Needed 3,000 times a year: the link between a hot furnace lid and the knob that a user grips. Measured outwards from the lid's wall, it is welded into a bushing of 8.2 mm bore that runs from −5 to +2 mm, and it carries a 32 mm plastic ball with its centre at 56 mm, a flat face at 41 mm and an M6 threaded hole 12 mm deep. The ball must stay cool enough to hold and must bear 60 N in any direction across the rod.

Heat and bending both travel along this part. Stainless steel 304 conducts about a third as well as plain steel, and it can be welded. It is turned from 8 mm bright bar, so most of its length needs no cutting.

- The shank runs from −5 mm, flush with the bushing's inner end for the weld, to a shoulder at 41 mm against which the ball tightens.
- Bending at the weld is 60 × 61 / 50.3 = 73 MPa.
- An M6 thread 7 mm long ends at 50 mm, 3 mm short of the bottom of the ball's hole, so the shoulder seats first.
- A relief 2 mm wide and 4.6 mm across lets the thread run out. It is the weakest section: 60 × 15 / 9.56 = 94 MPa, under half the yield strength of 304 at room temperature.
- A 0.7 mm chamfer starts the thread.

The part in CadQuery (millimetres):

```python
"""Handle rod."""

import cadquery as cq

LID_D = 122
KNOB_X = 117
BOSS_L = 5
ROD_D, KNOB_FLAT = 8, 15
ROD_L = KNOB_X - KNOB_FLAT - LID_D / 2
ROD_THREAD, ROD_END, RELIEF_D, RELIEF_W = 6, 9, 4.6, 2  # M6 for the knob

rod = (
    cq.Workplane("XY", origin=(0, 0, -BOSS_L))
    .circle(ROD_D / 2)
    .extrude(BOSS_L + ROD_L)
    .faces(">Z")
    .workplane()
    .circle(RELIEF_D / 2)
    .extrude(RELIEF_W)
    .faces(">Z")
    .workplane()
    .circle(ROD_THREAD / 2)
    .extrude(ROD_END - RELIEF_W)
    .faces(">Z")
    .edges()
    .chamfer((ROD_THREAD - RELIEF_D) / 2)
)

result = rod
```
